Hatch covers of 2 mm mild steel sheet hang on friction hinges, and the sheet needs backing on both sides of each hinge line. A hatch has two hinges, 476 mm apart between centres. Each leaf is 124 mm long and 4 thick, with two holes 104 mm apart for M6 screws, in a row 22 mm from the hinge line. Each hinge resists turning with 11 N m. Behind the sheet there are 679 mm between the ribs at the ends, and a rubber seal reaches to 9 mm from the hinge line on either side. The screws go in from outside, where nobody can hold a nut. One design should serve hatch and body, 96 a year.

A leaf by itself would pass 11 N m into 124 mm of sheet, which is 133 MPa in 2 mm steel at every opening. One bar behind both hinges shares 22 N m over 660 mm, or about 50 MPa.

That length leaves nearly 10 mm to the rib at each end. The width is 24 mm, because the seal comes within 13 mm of the screw row and the bar needs half its width there.

At 6 mm thick it takes four M6 threads in place of nuts, 186 and 290 mm either side of its middle. An M6x12 screw then passes leaf, sheet and bar exactly. S235 welds to the sheet, and a laser cuts the blank with its holes ready for tapping. Being symmetrical, it fits on either side of the hinge line.

The model, in FreeCAD:

```python
"""Hinge bar. Takes the hinges' screws under the body's sheet or a hatch, and spreads their torque along the sheet"""

import FreeCAD as App
import Part
from FreeCAD import Vector

HINGE_SPREAD = 238
HINGE_HOLES = (104, 22)
HINGE_BAR = (660, 24, 6)


def pierce(shape, d, spots, depth=12):
    """Holes square to a face, at places whose z points out of it."""
    drill = Part.makeCylinder(d / 2, 2 * depth, Vector(0, 0, -depth))
    return shape.cut([drill.transformed(spot.toMatrix()) for spot in spots])


def span(size, middle=0):
    return middle - size / 2, middle + size / 2


def pair(distance, at=App.Placement()):
    return [at * App.Placement(Vector(x, 0, 0), App.Rotation()) for x in span(distance)]


length, width, height = HINGE_BAR
bar = Part.makeBox(length, width, height, Vector(-length / 2, -width / 2, 0))
bar = pierce(bar, 6, [hole for hinge in pair(2 * HINGE_SPREAD) for hole in pair(HINGE_HOLES[0], hinge)])

result = bar
Part.show(result)
```
